- Needle that opens and shuts a glue valve, moved by an air piston.
- Datum: the seat, the edge of a 2 mm hole, with heights above it.
- Seals: a lip seal for a 4 mm rod at 24 to 27 mm, then an O-ring, 4 mm inside.
- Guide: 4.1 mm bore above the lip seal.
- Piston: 7 mm high, M3 thread right through, underside at 52.2 mm when shut.
- A stroke screw above ends the lift. It must meet the stem, not the piston, and is set at 65.7 mm.
- Lift 1.5 mm. Closing force up to 146 N; the piston can pull up with 87 N if glue has stuck the point.
- Glue at up to 6 bar on the point, dry above the lip seal.
- 1,200 a year.

Two seals run on this rod, so its surface matters most. I start from ground 4 mm stainless 303 bar and leave that surface untouched; only the ends are turned, close to the collet.

The point is a 60° cone that ends in a 1 mm flat. It meets the seat as a line on the 2 mm edge, which presses through a film of glue better than a broad face. At 1.5 mm of lift the gap round the cone is at least as large as the hole, so more lift would gain nothing.

At the top the rod steps down to M3. The shoulder carries the piston's closing force, so the thread does not. A relief groove of 2.3 mm lets the piston screw right down; pulling a stuck point with 87 N puts 21 MPa on it.

The threaded end is 12 mm long with its groove and stands 5 mm out of the piston, so the stroke screw meets steel.

The model, in build123d:

```python
"""Valve stem, point down. The seat is at SEAT_Z, 1.2 mm below the origin, so each z here is 1.2 less than the brief's height."""

import math
from build123d import *

STEM = 4
PISTON_Z = 51
PISTON_H = 7
CHAMBER = 6
ORIFICE = 2
CHAMBER_END = 0
DRILL_POINT = 1 / math.tan(math.radians(59))
SEAT_Z = CHAMBER_END - (CHAMBER - ORIFICE) / 2 * DRILL_POINT


def outline(points, mode=Mode.ADD):
    """A closed outline through (x, y) or (x, y, corner radius)."""
    if sum(a[0] * b[1] - a[1] * b[0] for a, b in zip(points, [*points[1:], points[0]])) < 0:
        points = points[::-1]
    face = Face(Wire.make_polygon([point[:2] for point in points]))
    for x, y, radius in (point for point in points if len(point) == 3):
        face = face.fillet_2d(radius, [face.vertices().sort_by_distance((x, y, 0))[0]])
    add(face, mode=mode)


def turned(points, mode=Mode.ADD):
    """Revolves an outline of (radius, z) about z."""
    with BuildSketch(Plane.XZ) as section:
        outline(points)
    revolve(section.sketch, Axis.Z, mode=mode)


def groove(d, low, high):
    turned([(d / 2, low), (d, low), (d, high), (d / 2, high)], Mode.SUBTRACT)


PISTON_TOP = PISTON_Z + PISTON_H
POINT, STEM_TOP, STEM_RELIEF = 1 / math.tan(math.radians(30)), PISTON_TOP + 5, (2.3, PISTON_Z, PISTON_Z + 1.5)
STEM_OUTLINE = [(0.5, SEAT_Z - (ORIFICE / 2 - 0.5) * POINT), (STEM / 2, SEAT_Z + (STEM - ORIFICE) / 2 * POINT), (STEM / 2, PISTON_Z), (1.5, PISTON_Z), (1.5, STEM_TOP - 0.4), (1.1, STEM_TOP)]

with BuildPart() as stem:
    turned([(0, STEM_OUTLINE[0][1]), *STEM_OUTLINE, (0, STEM_TOP)])
    groove(*STEM_RELIEF)

result = stem.part
```
